The upright that carries a robot's neck, column frames, camera and computer. Its neighbours fit round a 30 mm square. Heights are from its foot.

- Foot: stands on a 6 mm plate, with one M8 x 20 screw from below. Side brackets support it up to 95 mm.
- Neck: a socket slides over the top 40 mm and seats on the end, at 834 mm.
- M6 fixing points: left and right at 31, 79 and 813; front at 217, 278, 298, 505 and 735; rear at 243, 423 and 813.
- Three frames hang by an edge on the front face, at 197, 485 and 715. The camera's bracket (front, 263) and the computer's tray (rear, 399) are located by 4 mm pins. Heights must repeat without measuring.
- Load: 10 N sideways at 1,127 mm. The deflection there should stay under 3 mm.
- 60 a year.

Fourteen M6 points on four faces would mean a lot of tapping in a plain tube. A 30 x 30 extruded profile with a slot in each face takes sliding nuts anywhere, so for them it only needs sawing to 834 mm.

The load acts 1,127 - 95 = 1,032 mm above the side brackets. With a second moment of about 32,500 mm⁴ the deflection is 10 x 1032³ / (3 x 69,000 x 32,500) = 1.6 mm. The stress is about 5 MPa.

Nuts slide, so they can't set heights. Five 4 mm holes are drilled across the profile for spring pins. Those for the frames lie at 195, 483 and 713, half a pin below the edges that rest on them. The others are at 263 and 399.

The profile's 6.8 mm core is the tapping size for M8, so the foot is tapped 18 mm deep with no drilling. The screw enters 14.

The model, in CadQuery:

```python
"""Mast."""

import cadquery as cq

CHASSIS_Z = 25
CHASSIS_T = 6
FLOOR = CHASSIS_Z + CHASSIS_T
MAST, MAST_TOP, MAST_CORE, SLOT_W, SLOT_LIP, SLOT_ROOM, SLOT_DEPTH = 30, 865, 6.8, 8.2, 2.2, 16.5, 9  # 30 x 30 profile, slot 8
MAST_THREAD = 18
SHEET = 2
FORMER_LEVELS = (222, 510, 740)
MAST_PIN, CAMERA_PIN_Z, TRAY_PIN_Z = (4, 24), 294, 430  # spring pins across the mast set the height of formers, camera and tray
MAST_PINS = [*[z + 3 * SHEET - MAST_PIN[0] / 2 for z in FORMER_LEVELS], CAMERA_PIN_Z, TRAY_PIN_Z]


def both_halves(points):
    return [*points, *[(-x, y) for x, y in reversed(points)]]


SLOT = ((SLOT_W / 2, 0), (SLOT_W / 2, SLOT_LIP), (SLOT_ROOM / 2, SLOT_LIP), (SLOT_ROOM / 2, SLOT_DEPTH - 4.2), (SLOT_W / 2, SLOT_DEPTH))  # half width, depth


def make_mast():
    length = MAST_TOP - FLOOR
    mast = cq.Workplane("XY").rect(MAST, MAST).extrude(length).edges("|Z").fillet(2)

    slot = (
        cq.Workplane("XY")
        .polyline(both_halves([(x, depth - MAST / 2) for x, depth in SLOT]))
        .close()
        .extrude(length)
    )
    for i in range(4):
        mast = mast.cut(slot.rotate((0, 0, 0), (0, 0, 1), 90 * i))

    core = cq.Workplane("XY").circle(MAST_CORE / 2).extrude(length)
    corners = cq.Workplane("XY").rarray(MAST - 7, MAST - 7, 2, 2).circle(1.7).extrude(length)
    thread = cq.Workplane("XY").circle(8 / 2).extrude(MAST_THREAD)
    pins = (
        cq.Workplane("XZ")
        .pushPoints([(0, z - FLOOR) for z in MAST_PINS])
        .circle(MAST_PIN[0] / 2)
        .extrude(MAST / 2, both=True)
    )
    return mast.cut(core).cut(corners).cut(thread).cut(pins)


result = make_mast()
```
